A fitter slides a 46 kg battery into the end of our vehicle. I need the two supports that it slides and then rests on; they also hold down its back.

Datum: x = 0 at the outer face of the steel cross wall, z = 0 on top of the steel base plate. A window in the wall, from z = 20.7 to 70.7, reaches 8 mm behind the inner side of each support. In place, the battery's underside is at z = 35.6 and its back face at x = 10. In that face, above each support, is a slot 14 deep and 16.9 wide, from z = 47.3 to 62.6. A foot on its front takes an M8 screw down into the support at x = 239.

The battery enters over a sill at z = 33.6. The outer shell's inner face is at x = 255 and can be knocked in by 5 mm.

Stops reach 2 m/s². Two per vehicle, 120 a year.

Slide, end stop and hold-down can all be one profile, so I cut it by laser from S355 plate and weld it on edge to base plate and wall. On the inner side the weld to the wall stops at z = 20, under the window; on the outer side it runs to the top.

- The top edge, at 35.6 mm, lies 2 mm above the sill, so the battery slides straight in. The outer end slopes 3 mm over 10 as a lead-in.
- At x = 10 a shoulder stops the battery. From it a peg 12 mm long and 14 high enters the slot, with 0.3 mm below it and about 1 above. Its lower corner is cut away to find the slot.
- The plate is 15.9 mm thick. An M8 thread in its edge, 15 mm deep, then has 3.9 mm of steel on each side, and the peg has 0.5 mm of play a side.
- It ends 250 mm from the wall, which leaves the shell its 5 mm.

Half the battery is only 230 N, so strength decides nothing here.

The model, in FreeCAD:

```python
"""Battery runner, drawn lying flat: x runs from the vehicle's middle (the wall's face is at 543),
y is the height above the ground (the base plate's top is at 36.35), and z is the plate's thickness."""

import FreeCAD as App
import Part
from FreeCAD import Vector

SHEET = 1.9
BASE_T = 6.35
BED_T = 15.88
PITCH = {3: 0.5, 4: 0.7, 5: 0.8, 6: 1, 8: 1.25, 10: 1.5, 12: 1.75}
SIDES = (1, -1)  # left, right; +x is the end where the battery goes in
LENGTH = 1600
END = LENGTH / 2
GROUND_GAP = 30
BASE_TOP = GROUND_GAP + BASE_T
SHELL_PLAY = 5
BULKHEAD_OUT = 543
RUNNER_Y = 215
RUNNER_TOP = 72
RUNNER_END = END - SHEET - SHELL_PLAY
BATTERY_X = 661
BATTERY = (216, 610, 190)
PEG_Z = 19
BATTERY_HOLES = [(BATTERY[0] / 2 + 13, s * RUNNER_Y) for s in SIDES]
Y = Vector(0, 1, 0)


def blind_tap(shape, d, depth, origin, way):
    """A tapped hole, with the tap drill three pitches deeper."""
    thread = Part.makeCylinder(d / 2, depth, origin, way)
    drill = Part.makeCylinder(tap_drill(d) / 2, depth + 3 * PITCH[d], origin, way)
    return shape.cut(thread).cut(drill)


def tap_drill(d):
    return round(d - PITCH[d] + 0.01, 1)


BATTERY_TAP = 15


def make_battery_runner():  # the battery slides in on two of these, over the sill, until the pegs are in its back
    back, z = BATTERY_X - BATTERY[0] / 2, RUNNER_TOP + PEG_Z
    points = [(BULKHEAD_OUT, BASE_TOP), (RUNNER_END, BASE_TOP), (RUNNER_END, RUNNER_TOP - 10), (RUNNER_END - 3, RUNNER_TOP), (back, RUNNER_TOP),
              (back, z - 7), (back + 8, z - 7), (back + 12, z - 4), (back + 12, z + 7), (BULKHEAD_OUT, z + 7)]
    outline = Part.makePolygon([Vector(x, y, 0) for x, y in points + points[:1]])
    runner = Part.Face(outline).extrude(Vector(0, 0, BED_T))
    return blind_tap(runner, 8, BATTERY_TAP, Vector(BATTERY_X + BATTERY_HOLES[0][0], RUNNER_TOP, BED_T / 2), -Y)


result = make_battery_runner()
Part.show(result)
```
